Sheave axles in the grab's tackle pass through upright plates 15 or 20 mm thick. At each plate we need a piece that carries the axle and also keeps the neighbouring bearings in place.

Along the axle, from the middle of the piece, the nearest bearing, or at some places a spacer, is 34 mm away. The axle is 100 mm. The bearings' inner rings stand still and measure 124 mm across; everything outside that turns with the sheave. The worst place carries 370 kN, in a 20 mm plate. Plates are welded up first, so expect the axle's holes to be out of line until they are machined.

Seven go into each grab, 140 a year.

The axle needs more length to bear on than a 20 mm plate gives. I make the boss 67 mm long, which leaves 0.5 mm to each bearing. The 370 kN then spreads to about 57 MPa in the bore.

Outside it is 140 mm, so the plate's hole sees 370 kN over 140 × 20 mm, or 132 MPa, and the wall is 20 mm. S355 hollow bar welds straight into the plate.

The ends must touch only the still inner ring. Each face is therefore 118 mm across, inside the ring's 124, and slopes back over 4 mm to the full diameter, clear of the turning parts.

It is turned first, with the bore at 94 mm and 2 mm to spare on each face, then bored and faced in line to the program's sizes once the frame is welded, which takes out the distortion. A 1 mm chamfer at each end of the bore, cut last, leads the axle in.

CAD program (CadQuery, mm):

```python
"""Axle boss. Its narrow ends touch a bearing's inner ring only; they are faced to their spacing when the bosses are bored. Drawn finished, along Z from one end at z = 0; its middle is at z = 33.5."""

import cadquery as cq

AXLE_D = 100
AXLE_BOSS_D = 140
AXLE_BOSS_LENGTH = 67
AXLE_BOSS_NOSE = 4
SPACER_D = 118

r, big, small, end = AXLE_D / 2, AXLE_BOSS_D / 2, SPACER_D / 2, AXLE_BOSS_LENGTH

boss = (
    cq.Workplane("XZ")
    .polyline([
        (r + 1, 0),
        (small, 0),
        (big, AXLE_BOSS_NOSE),
        (big, end - AXLE_BOSS_NOSE),
        (small, end),
        (r + 1, end),
        (r, end - 1),
        (r, 1),
    ])
    .close()
    .revolve(360, (0, 0, 0), (0, 1, 0))
)

result = boss
```
